Outdoor container doors of up to 145 kg swing through as much as 182° on upright pins, and we need the fixed half of their hinges: four to a leaf, 3200 a year. Measured from the pin's axis, the steel door frame's face lies 33 mm behind; it runs from a post, 30 mm to one side, to the door opening, 40 mm to the other, and nothing fixed may stand more than 22 mm forward. The leaf's eye, 86 mm high and 28 mm across, turns on an 11.95 mm pin, 104 mm long under its head; the eye's arm leaves toward the leaf 25 to 33 mm behind the axis when shut, lies equally far in front of it when folded back over the post, and may put the leaf's whole weight, 1.4 kN, on one hinge.

One hinge may have to carry the whole leaf, so the pin is held above and below the eye. A U of 6 mm S235 does this in one piece, laser cut, folded twice and welded to the frame.

It is 100 mm high outside and 88 mm inside. The 86 mm eye rests on the lower ear with 2 mm to spare, and the pin passes both ears. Even if the ear's 36 mm flat carried everything without help from the back, it would see 1400 x 33 / (36 x 6²/6) = 214 MPa, below the 235 MPa yield.

The back lies on the post's side, 2 mm from the post and 8 mm from the eye. The open side lets the arm out when the door is shut. The lug ends 18 mm in front of the axis, so the folded-back arm passes 7 mm before it. Holes of 12.5 mm allow for small errors in folding.

The part in CadQuery (millimetres):

```python
"""Hinge lug."""

import cadquery as cq

HINGE_Y = 33
HINGE_H = 100
LUG_T = 6
LUG_HOLE = 12.5

outside = (
    cq.Workplane("XY", origin=(-28, -18, 0))
    .box(28 + 20, HINGE_Y + 18, HINGE_H, centered=(False, False, True))
    .edges("|Y and <X")
    .fillet(2 * LUG_T)
)
inside = (
    cq.Workplane("XY", origin=(-28 + LUG_T, -18, 0))
    .box(28 + 20 - LUG_T, HINGE_Y + 18, HINGE_H - 2 * LUG_T, centered=(False, False, True))
    .edges("|Y and <X")
    .fillet(LUG_T)
)
hole = cq.Workplane("XY").circle(LUG_HOLE / 2).extrude(HINGE_H, both=True)

result = outside.cut(inside).cut(hole)
```
